- Holds the upper end of the toothed belt that lifts a robot's arm.
- Belt: 40 mm wide, 8 mm pitch, round teeth 3.2 mm deep, back 2.2 mm thick. A 6 mm cover plate, made to match, presses it down.
- The clamp lies on the arm's flat rear face. Its end butts against a 12 mm cap, through which come two M6 x 30 screws, 20 mm apart and 5.8 mm off that face.
- The belt pulls away from the cap with up to 2600 N, at every stroke.
- The belt may run up to 20 mm off the face, because its idlers are set to suit.
- Quantity: 60 a year.

Friction alone is a poor way to hold 2600 N, so the belt's own teeth carry it. Six grooves at 8 mm pitch leave about 430 N a tooth and make the clamp 48 mm long. They are 3.4 mm deep, so the teeth don't bottom.

The two M6 screws take the pull to the cap, 1300 N each, or about 65 MPa. Their threads are 22 mm deep and set the thickness. With their axes 5.8 mm up, 15 mm leaves 2.8 mm of metal below the threads and as much between them and the grooves.

The clamp is 64 mm wide. Four M5 threads for the cover plate stand 27 mm from the middle, just clear of the grooves' ends.

At 60 a year it is milled from 6061 and anodised. One slot cutter makes all the grooves.

The part in OpenSCAD (millimetres):

```openscad
// Belt clamp. Six grooves take the belt's teeth.

$fn = 96;

BELT_PITCH = 8;
DRIVE_BELT_W = 40;
CLAMP_L = 48;
CLAMP_T = 15;
CLAMP_EDGE = 12;
CLAMP_GROOVE = 5;
CLAMP_DEPTH = 3.4;
JACK_PITCH = 20;
JACK_Z = 5.8;
eps = 0.01;

function row(middle, count, pitch) =
    [for (k = [0 : count - 1]) middle + (k - (count - 1) / 2) * pitch];

// Drills down from the origin.
module drill(d, depth) {
    translate([0, 0, -depth])
        cylinder(d = d, h = depth + eps);
}

// A blind thread; its drill goes three pitches deeper.
module tap(m, pitch, depth) {
    drill(m, depth);
    drill(m - pitch, depth + 3 * pitch);
}

module rounded(size, radius) {
    offset(r = radius)
        offset(delta = -radius)
            square(size, center = true);
}

// A slot along y.
module slot(length, width) {
    hull()
        for (side = [-1, 1])
            translate([0, side * (length - width) / 2])
                circle(d = width);
}

belt = DRIVE_BELT_W;
end = CLAMP_L / 2;

difference() {
    linear_extrude(CLAMP_T)
        rounded([CLAMP_L, belt + 2 * CLAMP_EDGE], 2);

    // Belt grooves
    for (x = row(0, 6, BELT_PITCH))
        translate([x, 0, CLAMP_T - CLAMP_DEPTH])
            linear_extrude(CLAMP_DEPTH + eps)
                slot(belt + CLAMP_GROOVE + 0.4, CLAMP_GROOVE);

    // Clamp holes
    for (x = row(0, 2, 4 * BELT_PITCH), y = row(0, 2, belt + 14))
        translate([x, y, CLAMP_T])
            drill(5, CLAMP_T + eps);

    // Jack screws, M6
    for (y = row(0, 2, JACK_PITCH))
        translate([end, y, JACK_Z])
            rotate([0, 90, 0])
                tap(6, 1, 22);
}
```
